We need the outer half of a wheel hub that turns around a fixed motor and its planetary gears. Heights run outward along the wheel's axis from the joint with the inner half.

That half has a flange 108.8 mm across, with an O-ring in its face at a radius of 42 mm and a register bore of 79.5 mm, 3 deep. On a radius of 48.6 mm it has four M4 threads at 33.75 degrees and every 90, and eight through holes for wheel bolts at 11.25 and every 45.

Inside sit a steel ring gear, 73.06 mm across its knurled rim, from 9.5 to 19, and a 6001 bearing (28 mm outside, 8 wide) from 24 to 32. A fixed gear carrier, 58 mm across, reaches up to 23, and three screw heads on it, at a radius of 24.5 mm, up to 24.7. Outside, wheel parts with an 85.6 mm bore slide on as far as 34. A trim cover needs six M3 threads on a radius of 36 mm at height 37, at 22.5 degrees and every 60.

The ring gear brings 6 N m, the bearing up to 120 N. Hose-proof; 240,000 a year.

Gear, bearing and register must share one axis, or the planets bind. So the cover is die-cast in A380, and spigot, flange face, ring seat and bearing seat are turned in a single holding. The outer end is closed, so only the flange joint needs a seal.

The spigot is 2.5 mm long and leaves 0.03 mm a side in the register. The ring gear presses in from the open side against a shoulder at 19; its knurled rim is 0.06 mm larger than the 73 mm seat. At its rim 6 N m are only 6 / 0.0365 = 164 N. The bearing seats against a floor at 32, with a 3 mm end wall beyond.

Outside, the barrel is 85 mm across at its foot and narrows outward, so the wheel parts slide on. The flange is 4 mm thick, with twelve holes of 4.5 mm. Six slim bosses rise to 37 and are tapped M3, 8 deep, for the trim cover. Black paint protects the outside.

The part in CadQuery (millimetres):

```python
"""Hub cover."""

import math
import cadquery as cq

GEAR_Z, GEAR_W, RING_D = 10, 8, 73
HUB_R, HUB_FLANGE_R, HUB_FLANGE_T, HUB_BOLT_R, HUB_REGISTER = 42.5, 54.4, 4, 48.6, 79.5
OUTER_BEARING_Z = 24
ROLLERS = 8
HOLE_STEP = 360 / ROLLERS / 2
BOLT_ANGLES = [HOLE_STEP / 2 + 2 * HOLE_STEP * k for k in range(ROLLERS)]
CLOSING_ANGLES = [a + HOLE_STEP for a in BOLT_ANGLES[::2]]
FRONT_COVER_R = 36
COVER_BOSS_Z = 37
COVER_ANGLES = [HOLE_STEP + 60 * k for k in range(6)]


def tan(degrees):
    return math.tan(math.radians(degrees))


def polar(radius, angles):
    return [(radius * math.cos(math.radians(a)), radius * math.sin(math.radians(a))) for a in angles]


LEAD_IN = 0.4
PRESS = 0.008
COVER_THREAD = 8
RING_SEAT = (RING_D / 2, GEAR_Z - 1, GEAR_Z + GEAR_W + 1)
OUTER_SEAT = (14 - PRESS, OUTER_BEARING_Z, OUTER_BEARING_Z + 8)
COVER_SPIGOT = (HUB_REGISTER / 2 - 0.03, -2.5, 0)


def seat(radius, mouth, floor, hand=1):
    """A bore (or, with hand -1, a spigot) from its lead-in to its floor."""
    return [(radius + hand * LEAD_IN, mouth), (radius, mouth + math.copysign(LEAD_IN, floor - mouth)), (radius, floor)]


def corner(r, z):
    return cq.selectors.NearestToPointSelector((r, z, 0))


t, (_, mouth, floor) = HUB_FLANGE_T, OUTER_SEAT
points = [
    (0, 36), (17.2, 36), (17.6, 29), (36.9, 29), (37.3, 23), (41.2, 21),
    (HUB_R, t), (HUB_FLANGE_R - 0.2, t), (HUB_FLANGE_R, 0),
    *seat(*COVER_SPIGOT, -1)[::-1], (37.8, COVER_SPIGOT[1]),
    (37.2, RING_SEAT[1]), *seat(*RING_SEAT), (34.2, RING_SEAT[2]),
    (33.8, 26), (17.6, 26), (17.4, mouth), *seat(*OUTER_SEAT),
    (12, floor), (11.8, floor + 1), (0, floor + 1),
]
profile = (
    cq.Sketch()
    .polygon(points + points[:1])
    .vertices(corner(17.2, 36) + corner(36.9, 29))
    .fillet(2)
    .reset()
    .vertices(corner(33.8, 26))
    .fillet(1.5)
    .reset()
)
cover = cq.Workplane("XZ").placeSketch(profile).revolve(360, (0, 0, 0), (0, 1, 0))

boss_h = COVER_BOSS_Z - 21
bosses = (
    cq.Workplane("XY", origin=(0, 0, 21))
    .pushPoints(polar(FRONT_COVER_R, COVER_ANGLES))
    .circle(6.4 / 2 + boss_h * tan(2))
    .extrude(boss_h, taper=2)
    .cut(cq.Workplane("XY", origin=(0, 0, 15)).circle(69 / 2).extrude(12))
)

bolt_holes = (
    cq.Workplane("XY")
    .pushPoints(polar(HUB_BOLT_R, BOLT_ANGLES + CLOSING_ANGLES))
    .circle(4.5 / 2)
    .extrude(t)
)
screw_holes = (
    cq.Workplane("XY", origin=(0, 0, COVER_BOSS_Z - COVER_THREAD))
    .pushPoints(polar(FRONT_COVER_R, COVER_ANGLES))
    .circle(3 / 2)
    .extrude(COVER_THREAD)
)

result = cover.union(bosses).cut(bolt_holes).cut(screw_holes)
```
